We need a soft tyre for the driven wheels of a small line-following toy. It runs on paper, table tops and floors, indoors.

The rim is 12.6 mm in diameter and 6 mm wide. Round its middle runs a ridge 0.25 mm high, falling away on both sides at 18 degrees to the axis, over at most 0.8 mm each way. The axle's centre has to stand 7.5 mm above the paper. The wheel arch leaves 9.3 mm of radius round the axle.

Each tyre bears about 0.35 N. Steering takes 0.6 mN m at the axle, and the motor can give 2. The tyre must not creep on the rim, and it should go on by hand without glue. Two per toy make 400,000 a year.

Steering asks 0.6 / 7.5 = 0.08 N at the paper, and with 0.35 N on the tyre that needs a friction coefficient of 0.23. A soft TPE should give that with room to spare, and it can be injection moulded in quantity without curing.

The axle's height fixes the outside at 15 mm, measured on the rim. The bore is 12.3 mm, so the tyre is stretched by 2.4% on the rim and grips it without glue. The stretch carries the tread outward too, so the tyre is moulded at 14.73 mm: its 1.215 mm wall thins by only 1%, and it measures 12.6 + 2 x 1.20 = 15.0 mm on the rim. Moulded at 15 mm, it would measure 15.27 mm there and hold the axle 0.14 mm too high. A groove in the bore takes the rim's ridge and stops it from walking sideways.

The tread has two rows of 22 cross grooves, 0.7 mm wide and 0.35 deep, set half a pitch apart. Between the rows a 0.6 mm band stays whole, so the tyre rolls on an unbroken line. The mould parts on that band, and each half forms one row. Two shallow rings run round the tread as well. Each ring is an undercut of 0.25 mm in its half of the mould, which draws along the axle. The material is soft enough to strip out of the rings, which squeezes the wall by about a fifth, and then off the core over its inner groove.

The model, in CadQuery:

```python
"""Tyre."""

import math
import cadquery as cq

TYRE_STRETCH = 0.3
TYRE_BEAD = 0.25
TYRE_D = 14.73  # when free; the rim stretches it to 15
RIM_D = 12.6
WHEEL_W = 6
TREADS = 22
TREAD_W = 0.7
TREAD_RINGS, RING_DEPTH = (1.5, 4.5), 0.25


def tan(angle):
    return math.tan(math.radians(angle))


def bead(d):
    """The ring round the rim that keeps the tyre on."""
    r, h = d / 2 + TYRE_BEAD, 0.8
    tip = r - h * tan(18)
    return (
        cq.Workplane("XZ", origin=(0, 0, WHEEL_W / 2))
        .polyline([(0, -h), (tip, -h), (r, 0), (tip, h), (0, h)])
        .close()
        .revolve(360, (0, 0, 0), (0, 1, 0))
    )


tyre = cq.Workplane("XY").circle(TYRE_D / 2).extrude(WHEEL_W).edges("%CIRCLE").fillet(0.6)

for z, turn in ((0, 0), (WHEEL_W / 2 + 0.3, 180 / TREADS)):
    treads = (
        cq.Workplane("XY", origin=(0, 0, z))
        .polarArray(TYRE_D / 2, turn + 90 / TREADS, 360, TREADS)
        .rect(TREAD_W, TREAD_W)
        .extrude(WHEEL_W / 2 - 0.3)
    )
    tyre = tyre.cut(treads)

rings = (
    cq.Workplane("XZ")
    .pushPoints([(TYRE_D / 2, z) for z in TREAD_RINGS])
    .polygon(4, 2 * RING_DEPTH)
    .revolve(360, (0, 0, 0), (0, 1, 0))
)
bore = cq.Workplane("XY").circle((RIM_D - TYRE_STRETCH) / 2).extrude(WHEEL_W)

result = tyre.cut(rings).cut(bore).cut(bead(RIM_D - TYRE_STRETCH))
```
